Wanted: the four fingers of a toy robot's hand, curled so that a 10 g accessory rests in them. They don't move, and the same part serves left and right, 200,000 a year.

From the centre of the wrist, x toward the back of the hand, in mm:
- They come out through an opening in the hand's floor, x 2.75 to 6.65 and 14.2 wide.
- The floor's inner face is about 13.4 down, and a rib 11.3 down lies above it. The hand closes in two halves from the sides, and the fingers must then be held without screw or glue.
- A movable thumb closes from the palm side, its tip at x -6.3, 23 down and 3.2 thick.
- Fingertips no more than 35 down.
- A child pulls at the tips with 5 N in any direction.

Four separate fingers would mean four fits in a small hand, and none of them has to move. So they are one ABS moulding, with the gaps drawn as three grooves 1.0 to 1.2 wide in the outer side. The palm side stays whole and gives the accessory an unbroken rest.

The root is 3.8 thick and about 14 wide. A lip 1.3 deep and 1.6 high on its palm side hooks over the edge of the hand's floor, under the rib, and the closed hand does the rest. 5 N at the tips, some 17 mm below the opening and 11 mm toward the palm, has a lever of about 20 mm at worst and bends the root with about 3 MPa.

From there the fingers curve toward the palm and end 32.5 down, passing under the thumb's tip with a few millimetres between them for what the hand holds.

The mould parts across the curl, at the fingertips' outer corner. The sides are widest there and lean 0.6 degrees, so the root is slightly narrower and enters its opening freely.

CAD program (build123d, mm):

```python
"""Fingers. Four curled fingers in one moulding.
The origin is the shoulder's centre, 68 mm above the wrist's; x runs toward the back of the hand and z up the arm."""

import math
from build123d import *

DRAFT = 1.0
CORE_DRAFT = 0.6
FINGERS_BACK = [(-6, -100.5), (0.5, -98.5), (4.5, -93), (6.6, -86), (6.6, -79.4)]
FINGERS_PALM = [(1.5, -79.4), (1.5, -81), (2.8, -81), (2.8, -85.5), (1.2, -91), (-1.5, -95), (-7, -96.6), (-8.5, -98.3)]
FINGERS_W = 14
SIDE = Plane.YZ
FRONT = Plane.XZ
STEEL = {"core": [], "cavity": []}  # what each half of the mould must form, for the toolmaker


def tan(angle):
    return math.tan(math.radians(angle))


def polar(r, angle, about=(0, 0)):
    return about[0] + r * math.cos(math.radians(angle)), about[1] + r * math.sin(math.radians(angle))


def rect(a0, a1, s0, s1):
    return [(a0, s0), (a1, s0), (a1, s1), (a0, s1)]


def inset(points, by):
    """A counter-clockwise polygon with every side moved inward."""
    out = []
    for p, q, r in zip(points[-1:] + points, points, points[1:] + points[:1]):
        m, n = (Vector(u[1] - v[1], v[0] - u[0]).normalized() for u, v in ((p, q), (q, r)))
        shift = (m + n) * (by / (1 + m.dot(n)))
        out.append((q[0] + shift.X, q[1] + shift.Y))
    return out


def corners(points, r):
    """The circles that round a counter-clockwise polygon's corners; hollow corners get a negative radius."""
    turns = [math.copysign(r, (q[0] - p[0]) * (t[1] - q[1]) - (q[1] - p[1]) * (t[0] - q[0])) for p, q, t in zip(points[-1:] + points, points, points[1:] + points[:1])]
    return [(*inset(points, turn)[k], turn) for k, turn in enumerate(turns)]


def belt(circles):
    """The outline that a belt takes round these circles, counter-clockwise."""
    ways = [math.degrees(math.atan2(b[1] - a[1], b[0] - a[0]) - math.acos((a[2] - b[2]) / math.dist(a[:2], b[:2]))) for a, b in zip(circles, circles[1:] + circles[:1])]
    edges = []
    for k, (c, d) in enumerate(zip(circles, circles[1:] + circles[:1])):
        sweep = (ways[k] - ways[k - 1]) % 360 - 360 * (c[2] < 0)
        edges.append(Edge.make_three_point_arc(*(polar(c[2], ways[k - 1] + sweep * f, c) for f in (0, 0.5, 1))))
        edges.append(Edge.make_line(polar(c[2], ways[k], c), polar(d[2], ways[k], d)))
    return Wire(edges)


def slab(plane, shape, h0, h1, draft=DRAFT, r=0):
    """A prism with this outline (points, or circles for a belt) at height h0, which narrows by the draft toward h1."""
    shape = corners(shape, r) if r else shape
    wire = lambda by: belt([(a, s, radius - by) for a, s, radius in shape]) if len(shape[0]) == 3 else Wire.make_polygon(inset(shape, by))
    if not draft:
        return Solid.extrude(Face(plane.offset(h0) * wire(0)), plane.z_dir * (h1 - h0))
    return Solid.make_loft([plane.offset(h0) * wire(0), plane.offset(h1) * wire(abs(h1 - h0) * tan(draft))], ruled=True)


def spindle(plane, shape, low, high, at=0, draft=DRAFT, r=0):
    """A prism that is widest on the parting plane at height at, and is drafted both ways."""
    return slab(plane, shape, at, high, draft, r) + slab(plane, shape, at, low, draft, r)


def cut(*tools, steel=None):
    """Takes these away; steel names the half of the mould that forms them."""
    if steel:
        STEEL[steel] += tools
    add(list(tools), mode=Mode.SUBTRACT)


pitch = FINGERS_W / 4
with BuildPart() as fingers:
    add(slab(FRONT, FINGERS_BACK + FINGERS_PALM, -FINGERS_W, FINGERS_W, 0, 0.4) & spindle(SIDE, rect(-FINGERS_W / 2 - 0.08, FINGERS_W / 2 + 0.08, -105, -75), -9, 7, FINGERS_BACK[0][0], CORE_DRAFT))
    floor = [(x - 0.7, z + 0.8) for x, z in FINGERS_BACK[:3]]
    groove = [(-9.5, floor[0][1] - 0.1), (-9.5, -104), (9, -104), (9, -86), (6.2, -86), *floor[::-1]]
    cut(*[slab(FRONT, groove, -FINGERS_W, FINGERS_W, 0) & slab(SIDE, rect(k * pitch - 0.45, k * pitch + 0.45, -106, -80), -10, 10, -CORE_DRAFT) for k in (-1, 0, 1)], steel="cavity")

result = fingers.part
```
